Two of these let a crane lift one end of a 570 kg machine by its axle beam.

- The beam is a steel tube 150 mm wide, with 5 mm walls and 8 mm outer corner radii. Datum: its top face and centre line.
- The sling's hook needs a hole of at least 30 mm, centred 116 mm above the beam and 14 mm to one side of its centre line.
- A sheet cover lies with its underside 88 mm and its top 90 mm above the beam. Its slot, centred on the hole, is 86 mm across the beam and 20 mm along it.
- Two steel gussets, each 8 mm thick and 40 mm high, will stand against the inboard face, 60 mm to either side of the beam's centre line.
- Load: 2.8 kN upward, with up to 1.6 kN inward along the beam from a slanting sling.
- Quantity: 120 a year.

A flat plate standing across the beam passes the cover's narrow slot and can be cut in one go. I take 10 mm S355, laser-cut and welded on.

Below the cover there is room, so the foot is 134 mm wide, the whole flat of the beam between its corner radii. That brings the load in close to both side walls instead of the middle of a 5 mm flange. The foot is 45 mm high, 5 mm above the gussets. The plate then narrows to 70 mm, 6 mm under the cover, and leaves 8 mm of slot on each side.

The hole is 34 mm, and its lower edge clears the cover by 9 mm. Beside it 36 × 10 = 360 mm² remain, so 2.8 kN gives 8 MPa. The inward pull matters more, and the hook bears on the hole's upper edge, 133 mm above the beam. 1.6 kN × 93 mm at the top of the gussets, over 2,233 mm³, is 67 MPa. Where the plate has narrowed to 70 mm, 1.6 kN × 51 mm over 1,167 mm³ is 70 MPa, a fifth of the steel's yield strength.

CAD program (CadQuery, mm):

```python
"""Lifting eye. The hole's centre is the origin; x runs across the beam and y up.
The beam's top face lies at y = -116 and its centre line at x = 14."""

import cadquery as cq

BEAM_W = 150
BEAM_TOP = 650
TUBE_R = 8
COVER_TOP = 740
SKIN = 2
EYE_X = -14
EYE_W = 70
EYE_Z = 766
EYE_HOLE = 34
LUG_T = 10
EYE_FOOT = 45

foot, half, (left, right) = BEAM_TOP - EYE_Z, EYE_W / 2, [side * (BEAM_W / 2 - TUBE_R) - EYE_X for side in (-1, 1)]
neck = COVER_TOP - SKIN - 6 - EYE_Z

eye = (
    cq.Workplane("XY")
    .moveTo(left, foot)
    .lineTo(right, foot)
    .lineTo(right, foot + EYE_FOOT)
    .lineTo(half, neck)
    .lineTo(half, 0)
    .threePointArc((0, half), (-half, 0))
    .lineTo(-half, neck)
    .lineTo(left, foot + EYE_FOOT)
    .close()
    .moveTo(0, 0)
    .circle(EYE_HOLE / 2)
    .extrude(LUG_T / 2, both=True)
    .edges("|Z")
    .edges(cq.selectors.BoxSelector((left - 1, foot + 1, -LUG_T), (right + 1, neck + 1, LUG_T)))
    .fillet(6)
)

result = eye
```
